A beginner's quadcopter needs a propeller for its clockwise rotors, seen from above. It must give 2.8 N of lift at 10,300 rpm, taking no more than 37 mN m. In hover it gives 1.2 N at 6,700 rpm.

Take the motor's seat as z = 0: a flange 11.3 mm across. A dog stands on it up to z = 8.96, 8 mm in diameter with two flats 6 mm apart. A nut with an 11.3 mm flange stops on the dog's end and may squeeze the hub by no more than 0.05 mm. The motor's top lies 4 mm below the seat. The disc may be 170 mm across at most.

Owners will hit grass and branches, and replace it themselves. Dry outdoor use. We need 240,000 a year, before spares.

Beginners hit things, so the blades should bend before they break. That points to polypropylene, injection moulded in one piece with the hub.

I use the full 170 mm, since a larger disc needs less power for the same lift. The two blades are widest near the hub, 21 mm at 23 mm radius, and taper to 7 mm at the tip. Their angle falls from 22 degrees there to 11 degrees at 78 mm radius, as the speed rises outward. A blade of constant section would see about 3.8 MPa at its root from spinning at 10,300 rpm; the taper lowers that. The lift is still to be measured.

The hub is 13.4 mm across and 9 mm high, so the nut squeezes it by 0.04 mm before it meets the dog. The bore follows the dog's two flats with 0.1 mm of play, and has a slight draft for the mould.

The model, in FreeCAD:

```python
"""Propeller CW."""

import math

import FreeCAD as App
import Part
from FreeCAD import Vector

DOG_D, DOG_FLATS = 8, (10, 6)  # two flats: a propeller goes only on a bell of its own hand
PROP_D, HUB_D, HUB_H, HUB_PLAY, BLADE_EDGE = 170, 13.4, 9, 0.1, 0.6
BLADE = [(4.5, 3.4, 5.4, -3.4, 3.6, 3), (9, 4.6, 6.4, -7, 1.2, 2.4), (15, 6.2, 7.2, -11, -0.6, 2.1), (23, 7, 7.5, -12.5, -0.4, 1.9),
         (35, 6.6, 7.6, -11.3, 1.3, 1.7), (50, 5.6, 7.6, -8.6, 3.3, 1.4), (65, 4.6, 7.6, -6.2, 4.9, 1.2), (78, 3.9, 7.6, -4.6, 5.9, 1.1),
         (PROP_D / 2 - 0.1, 3.1, 7.5, -3.8, 6.3, 1)]


def peg(start, end, d, draft):
    """An upright cone of diameter d at the height start, which widens toward the height end."""
    length = abs(end - start)
    return Part.makeCone(d / 2, d / 2 + length * math.tan(math.radians(draft)), length, Vector(0, 0, start), Vector(0, 0, end - start))


def blade():
    sections, land = [], Vector(0, 0, BLADE_EDGE / 2)
    for r, lead_y, lead_z, trail_y, trail_z, thick in BLADE:
        lead, trail = Vector(r, lead_y, lead_z), Vector(r, trail_y, trail_z)
        crest = lead + (trail - lead) * 0.4 + Vector(0, 0, thick) - land
        top = Part.BSplineCurve()
        top.interpolate(Points=[lead + land, crest, trail + land], Parameters=[0, 0.5, 1])
        rest = Part.makePolygon([trail + land, trail - land, lead - land, lead + land])
        sections.append(Part.Wire([top.toShape()] + rest.Edges))
    return Part.makeLoft(sections, True, False, False, 8)


def dog(play, draft):
    """The bell's dog, whose flats drive the hub; it widens toward the bottom."""
    length, across = (size + play for size in DOG_FLATS)
    top = across / 2
    bottom = top + HUB_H * math.tan(math.radians(draft))
    x = -length / 2
    outline = Part.makePolygon([Vector(x, -bottom, 0), Vector(x, bottom, 0), Vector(x, top, HUB_H), Vector(x, -top, HUB_H), Vector(x, -bottom, 0)])
    flats = Part.Face(outline).extrude(Vector(length, 0, 0))
    return peg(HUB_H, 0, DOG_D + play, draft).common(flats)


def propeller():
    lower, upper = [peg(end, HUB_H / 2, HUB_D - 0.2, 1.3) for end in (0, HUB_H)]
    wing = blade()
    part = lower.fuse(upper).fuse([wing, wing.rotated(Vector(0, 0, 0), Vector(0, 0, 1), 180)])
    part = part.cut(dog(HUB_PLAY, 0.5))
    return part.mirror(Vector(0, 0, 0), Vector(0, 1, 0))


result = propeller()
Part.show(result)
```
